This stem carries a flowmeter's sensors in the gas and its display head above. A fitter slides it up and down, and must find the same depth and direction again.

Heights are from its lower end. There a 316L sensor carrier, 18 mm across, joins on with a spigot 12.95 mm across and 4 mm long; the joint must be gas-tight. Two 3 mm sheaths, 7 mm apart between centres, rise 62 mm inside, and six leads run on to the top. The head's sleeve has an 18.1 mm socket from 386.5 to 392 mm.

Two 18 x 2 mm O-rings slide over the lowest 253 mm, joint included. A bronze collet clamps the stem. The clamp nut's top edge passes from 22 to 270 mm. A pointer's 4.9 mm dog point must seat 1.5 mm deep at 378 mm.

Gas: 150 °C, 25 bar, pushing with 636 N. The head must stay cool. Volume: 3,000 a year.

O-rings run over most of this part, so its surface comes first. It is seamless 316L tube, with no seam for the rings to cross, ground centreless to 18 mm h9 and polished. The low-carbon grade suits the welds at both ends; the lower weld is polished flush, since the rings pass over it.

The wall is 3 mm. The 12 mm bore clears the sheaths, which measure 10 mm across the pair, by 1 mm a side. The pointer's dimple, 5 mm across and 1.5 mm deep, leaves 1.5 mm of metal; in a 2 mm wall it would leave 0.5 mm. Even round the 13 mm socket below, the section is 122 mm², so the line's push adds only 5.2 MPa, and a long bare length above the nut lets little heat up to the head.

A 13 mm socket, 4.5 mm deep, centres the carrier for welding.

Ticks every 10 mm from 30 to 270 mm cover nearly all the nut's travel and give the depth. They are laser-marked, about 0.01 mm deep, so the O-rings pass unharmed. The dimple fixes the direction.

CAD program (CadQuery, mm):

```python
"""Stem."""

import cadquery as cq

TIP_Z, TIP_L = 68, 69  # the probe tip's height in the whole meter, and its length up to the stem's lower end
STEM_D, STEM_WALL, STEM_L, STEM_SOCKET = 18, 3, 392, 13
CARRIER_Z1 = TIP_L + 4
STEM_SOCKET_L = CARRIER_Z1 - TIP_L + 0.5
TICK_FIRST, TICK_PITCH, TICKS, TICK_W, TICK_L, TICK_DEPTH = 30, 10, 25, 0.4, 4, 0.01  # depth scale on the downstream side
COLLAR_Z = 515
DIMPLE_D, DIMPLE_DEPTH = 5, 1.5


def tube(d, bore, length):
    return cq.Workplane("XY").circle(d / 2).circle(bore / 2).extrude(length)


# laser-marked, so that the O-rings pass over it
tick = tube(STEM_D + 1, STEM_D - 2 * TICK_DEPTH, TICK_W).intersect(
    cq.Workplane("XY").box(TICK_L, TICK_L, TICK_L).translate((STEM_D / 2, 0, 0))
)

socket = cq.Workplane("XY").circle(STEM_SOCKET / 2).extrude(STEM_SOCKET_L)
dimple = (
    cq.Workplane("YZ", origin=(STEM_D / 2 - DIMPLE_DEPTH, 0, COLLAR_Z - TIP_Z - TIP_L))
    .circle(DIMPLE_D / 2)
    .extrude(DIMPLE_DEPTH + 1)
)

stem = tube(STEM_D, STEM_D - 2 * STEM_WALL, STEM_L).cut(socket).cut(dimple)
for k in range(TICKS):
    stem = stem.cut(tick.translate((0, 0, TICK_FIRST + k * TICK_PITCH)))

result = stem
```
